A toy robot's eyes lie in open cradles behind its mask, with an index wheel above them. This part must keep the eyes in and make the wheel rest at each quarter turn. x is from the centre, y backward, z up from the floor, in mm.

- Posts for 2.3 mm screws at x ±33, z 204.4 and x 0, z 173 end at y −18.5.
- The eye shaft's axis is at y −21.8, z 189.7. Its 3 mm pivots lie at x ±35.9 in cradles open to the rear.
- Eyeballs of radius 14.6 sit on that axis at x ±19.7. Once the head is closed, a cross of ribs in its rear shell stands 0.6 mm behind each eyeball and takes a child's push on it.
- A pinion of radius 4.9 turns on it at x 2.3 to 5.1.
- The index wheel's axis is at y −21.8, z 202.4. Its cam, an 8 mm square with 1.4 corners, spans x −0.7 to 2.3. A ratchet of radius 4.85 fills x −5.1 to −0.7, and a gear of radius 9.1 fills x 2.3 to 5.1.
- Yearly need: 100,000.

Two jobs, holding and springing, meet in one flat part, so I mould frame and leaf together in acetal, which springs well and slides on the cam.

The frame is 1.6 mm thick and seats on the three posts. Its 3 mm wide arms run round the outside of the eyeballs, because the balls bulge back through its plane. Two small blocks close the cradles 0.17 mm behind the pivots.

The leaf rises from the lower screw. Its free face lies 3.3 mm from the wheel's axis and the cam's flat at 4, so it presses with 0.7 mm of preload. A passing corner lifts it about 1.8 mm. Over 25.3 mm of free length, the stress in a leaf that tapers with its load is roughly 2,700 × 1.6 × 1.8 / 25.3² = 12 MPa.

It is 9.2 mm wide at the root, where the bending is greatest, and 2.2 mm at the cam. The narrow end passes between ratchet and gears. The constant preload may creep, so this needs a long test.

The model, in CadQuery:

```python
"""Eye retainer."""

import math
import cadquery as cq

RIB_DRAFT = 0.8
RIB_SLOPE = math.tan(math.radians(RIB_DRAFT))
SMALL_CLEAR_R = 1.3
PLATE = 1.6
EYE_X = 19.7
EYE_Y = -21.8
EYE_Z = 189.7
PIVOT_R = 1.5
CRADLE_X = 35.9
MODULE = 0.7
INDEX_TEETH = 24
PINION_TEETH = 12
INDEX_Z = EYE_Z + MODULE * (INDEX_TEETH + PINION_TEETH) / 2 + 0.1
CAM_X, CAM_W, CAM, CAM_PRELOAD = 0.8, 3, 8, 0.7
RETAINER_Y = EYE_Y + CAM / 2 - CAM_PRELOAD
RETAINER_SCREWS = [(33, 204.4), (-33, 204.4), (0, 173)]


def rib(x, z, width, height, tip, root, slope=RIB_SLOPE):
    """A block along y, of that size at its tip and thicker toward its root."""
    more = 2 * slope * abs(root - tip)
    return (
        cq.Workplane("XZ", origin=(x, tip, z))
        .rect(width, height)
        .workplane(offset=tip - root)
        .rect(width + more, height + more)
        .loft(ruled=True)
    )


def trace(points, line_width, steps=48):
    """The two long sides of a line of that width along a spline through the points."""
    path = cq.Edge.makeSpline([cq.Vector(x, z, 0) for x, z in points])
    left, right = [], []
    for i in range(steps + 1):
        p, t = path.positionAt(i / steps), path.tangentAt(i / steps)
        dx, dz = -t.y * line_width / 2, t.x * line_width / 2
        left.append((p.x + dx, p.y + dz))
        right.append((p.x - dx, p.y - dz))
    return left, right


def make_eye_retainer():
    """A frame behind the eyes that shuts their cradles and carries the leaf for the index wheel's cam."""
    (top_x, top_z), _, (_, hub_z) = RETAINER_SCREWS
    back = cq.Workplane("XZ", origin=(0, RETAINER_Y, 0))

    left, right = trace(
        [(0, hub_z), (10, 174.3), (EYE_X, 173.4), (31.4, 178), (CRADLE_X + 0.5, EYE_Z), (top_x, top_z)],
        line_width=3,
    )
    right.reverse()
    side = (
        back.spline(left)
        .lineTo(*right[0])
        .spline(right[1:], includeCurrent=True)
        .close()
        .extrude(-PLATE)
        .union(back.moveTo(top_x, top_z).circle(3).extrude(-PLATE))
    )

    hub = back.center(0, hub_z + 0.6).rect(13, 7).extrude(-PLATE).edges("|Y").fillet(2)

    near, far, root, tip = CAM_X - CAM_W / 2 + 0.4, CAM_X + CAM_W / 2 - 0.4, hub_z + 2.6, INDEX_Z + 3.5
    leaf = (
        back.polyline([  # the leaf widens toward its root, as its load does
            (-4.6, root), (4.6, root), (4.6, EYE_Z - 9), (far, EYE_Z - 5), (far, tip),
            (near, tip), (near, INDEX_Z - 4.5), (-4.6, EYE_Z - 1),
        ])
        .close()
        .extrude(-PLATE)
    )

    screws = back.pushPoints(RETAINER_SCREWS).circle(SMALL_CLEAR_R).extrude(-PLATE)
    post = rib(CRADLE_X + 0.3, EYE_Z, 1.8, 4.4, EYE_Y + PIVOT_R + 0.17, RETAINER_Y + 0.5)
    return (
        hub.union(side)
        .union(side.mirror("YZ"))
        .union(leaf)
        .cut(screws)
        .union(post)
        .union(post.mirror("YZ"))
    )


result = make_eye_retainer()
```
